Behind a robot vacuum's bumper, a lever on each side holds the bumper out and reports a hit to an optical switch. Please design that lever; 200,000 a year.

Take the pivot as datum. It is a fixed 6 mm bush with 2.4 mm of height under its 11 mm flange. The bumper's inner face is an arc of 142.7 mm radius, centred 120 mm behind and 40 mm inboard of the pivot; touch it with a round nose centred 28 mm outboard. It moves back 3.5 mm.

A compression spring, 5 mm outside and 4.2 inside, lies fore and aft 18 mm outboard. Its front end is 2.5 mm behind the pivot and pushes forward with 1.6 to 2.2 N.

The infrared beam crosses a 5 mm slot, 22 mm inboard and 8 mm behind the pivot. The switch hangs from above, and its slot ends 6 mm above the lever's middle plane. The beam must be blocked at rest and clear well before the stroke ends.

Acetal slides on the bush and the bumper without grease, and in black it stops infrared. The lever is a flat moulding 2.1 mm thick, which leaves 0.3 mm under the flange. It is symmetrical about its middle plane, so turned over it serves the other side and one mould makes both.

The eye is 11 mm across with a 6.2 mm bore. A 6 mm wide arm ends in a round nose that slides along the bumper's arc. A tongue 3.2 mm wide enters the spring and keeps it in place.

The inboard arm carries a flag 1.4 mm thick and 5.8 mm high, easily clear of the 5 mm slot. It reaches 1.2 mm past the beam. To clear it, the lever turns 1.2 / 22 rad, which is 1.5 mm at the nose, so the switch trips before half the stroke.

CAD program (FreeCAD, mm):

```python
"""Bumper lever. Lies on its middle plane, so that it serves either side."""

import math

import FreeCAD as App
import Part
from FreeCAD import Vector

WALL = 2
BUMPER_R = 145.3
BUMPER_Z = 24.5
BUMPER_LEAN = 2.2
KEEPER_D = 6
KEEPER_FLANGE = 11
LEVER = (-120, 40)
LEVER_Z = 38
LEVER_T = 2.1
LEVER_W = 4
NOSE_Y = 68
NOSE_D = 6
BEAM = (-112, 18)
LEVER_SPRING = (-117.5, -104)
LEVER_SPRING_Y = 58


def tan(degrees):
    return math.tan(math.radians(degrees))


def rectangle(x0, x1, y0, y1, half, r=0):
    box = Part.makeBox(x1 - x0, y1 - y0, 2 * half, Vector(x0, y0, -half))
    if r:
        box = box.makeFillet(r, [e for e in box.Edges if e.BoundBox.ZLength > half])
    return box


def slot(start, end, d, half):
    a, b = Vector(*start, -half), Vector(*end, -half)
    along = (b - a).normalize() * (d / 2)
    side = Vector(-along.y, along.x, 0)
    outline = Part.Wire([
        Part.LineSegment(a - side, b - side).toShape(),
        Part.Arc(b - side, b + along, b + side).toShape(),
        Part.LineSegment(b + side, a + side).toShape(),
        Part.Arc(a + side, a - along, a - side).toShape(),
    ])
    return Part.Face(outline).extrude(Vector(0, 0, 2 * half))


def bumper_r(z):
    return BUMPER_R - (z - BUMPER_Z) * tan(BUMPER_LEAN)


(x, y), half = LEVER, LEVER_T / 2
nose = (-math.sqrt((bumper_r(LEVER_Z + half) - WALL - NOSE_D / 2 - 0.05) ** 2 - NOSE_Y**2) - x, NOSE_Y - y)
seat, spring, beam = LEVER_SPRING[0] - x, LEVER_SPRING_Y - y, BEAM[1] - y

flange = Part.makeCylinder(KEEPER_FLANGE / 2, LEVER_T, Vector(0, 0, -half))
flange.rotate(Vector(0, 0, 0), Vector(0, 0, 1), 90)  # seam inside the nose arm
lever = flange.multiFuse([
    slot((0, 0), nose, NOSE_D, half),
    slot((0, 0), (0, beam), LEVER_W, half),
    rectangle(0, seat, spring - 3.5, spring + 3.5, half),
    rectangle(0, seat + 4, spring - 1.6, spring + 1.6, half, 0.8),  # holds the spring
])
lever = lever.cut(Part.makeCylinder(KEEPER_D / 2 + 0.1, LEVER_T + 2, Vector(0, 0, -half - 1)))
# the flag in the beam
lever = lever.fuse(rectangle(0, BEAM[0] - x + 1.2, beam - 0.7, beam + 0.7, 2.9))

result = lever.removeSplitter()
Part.show(result)
```
